- The front end of a pull rod that lowers a pallet truck's load wheels. It joins the rod to a pair of levers.
- Datum: the pin's centre, with the rod's axis running backward.
- Rod: round, 20.6 mm, its bevelled end 32 behind the datum.
- Pin: 16 mm, in a lined bush 18 mm outside and 20 long, which is pressed in here.
- Levers: 20.6 mm apart, one on each side.
- The levers sit on a tube of 38.1 mm diameter whose centre stays 36.1 from the pin. During a lift it moves, below the rod, from 60° to 98° off the forward direction.
- Tension: 21 kN at every lift with full load.
- Two in each truck, so 600 a year.

The tube decides the shape. Its surface comes within 36.1 - 19.05 = 17 mm of the pin's centre, so the eye's flanks get a radius of 16 mm and pass it with 1 mm to spare. That is tight, and the tube and levers must be welded in a jig to keep it.

With a bush seat of 18 mm, 7 mm of steel is left on each flank. In 19 mm S355 plate the average stress is 21,000 / (2 x 7 x 19) = 79 MPa. Straight ahead there is free room, so the crown reaches 22 mm from the centre and leaves 13 mm outside the bush. It keeps the thin flanks from being bent open.

The plate fits between the levers with 0.8 mm on each side. Its tail ends 32 mm back and is 24 mm high, enough for a butt weld to the bevelled rod. The outline is laser cut; the seat is reamed after welding, and a 0.5 mm chamfer leads the bush in.

The model, in FreeCAD:

```python
"""Rod eye."""

import math
import FreeCAD as App
import Part
from FreeCAD import Vector

T19 = 19.05
LEAD_IN = 0.5
BUSH_D = 18
EYE_TAIL = 32
ROD_EYE_R, CROWN_X, CROWN_R, TAIL_HALF, TAIL_R = 16, 12, 10, 12, 1  # the rod's eye is deepest at its crown, since its flank passes over the cross tube


def mirrored(*half):
    """The corners of an outline that is symmetric about its first axis, from those on one side."""
    return [*half, *[(c[0], -c[1], *c[2:]) for c in reversed(half)]]


def belt(*eyes):
    """The outline drawn taut round the eyes (u, v, radius), which are listed anticlockwise."""
    normals = []
    for (u0, v0, r0), (u1, v1, r1) in zip(eyes, eyes[1:] + eyes[:1]):
        normals.append(math.atan2(v1 - v0, u1 - u0) - math.acos((r0 - r1) / math.hypot(u1 - u0, v1 - v0)))
    arcs = []
    for (u, v, r), start, end in zip(eyes, normals[-1:] + normals[:-1], normals):
        middle = start + (end - start) % (2 * math.pi) / 2
        arcs.append([Vector(u + r * math.cos(a), 0, v + r * math.sin(a)) for a in (start, middle, end)])
    edges = []
    for arc, following in zip(arcs, arcs[1:] + arcs[:1]):
        edges.append(Part.Arc(*arc).toShape())
        edges.append(Part.LineSegment(arc[2], following[0]).toShape())
    return Part.Face(Part.Wire(edges))


def rims(part, *diameters):
    """The round edges of these diameters: the mouths of bores, which get a lead-in."""
    return [e for e in part.Edges if isinstance(e.Curve, Part.Circle) and len(e.Vertexes) == 1 and any(abs(2 * e.Curve.Radius - d) < 0.005 for d in diameters)]


outline = belt((CROWN_X, 0, CROWN_R), *mirrored((0, 0, ROD_EYE_R), (TAIL_R - EYE_TAIL, TAIL_HALF - TAIL_R, TAIL_R)))
eye = outline.translated(Vector(0, -T19 / 2, 0)).extrude(Vector(0, T19, 0))
eye = eye.cut(Part.makeCylinder(BUSH_D / 2, T19 + 2, Vector(0, -T19 / 2 - 1, 0), Vector(0, 1, 0)))  # H7
eye = eye.makeChamfer(LEAD_IN, rims(eye, BUSH_D))

result = eye
Part.show(result)
```
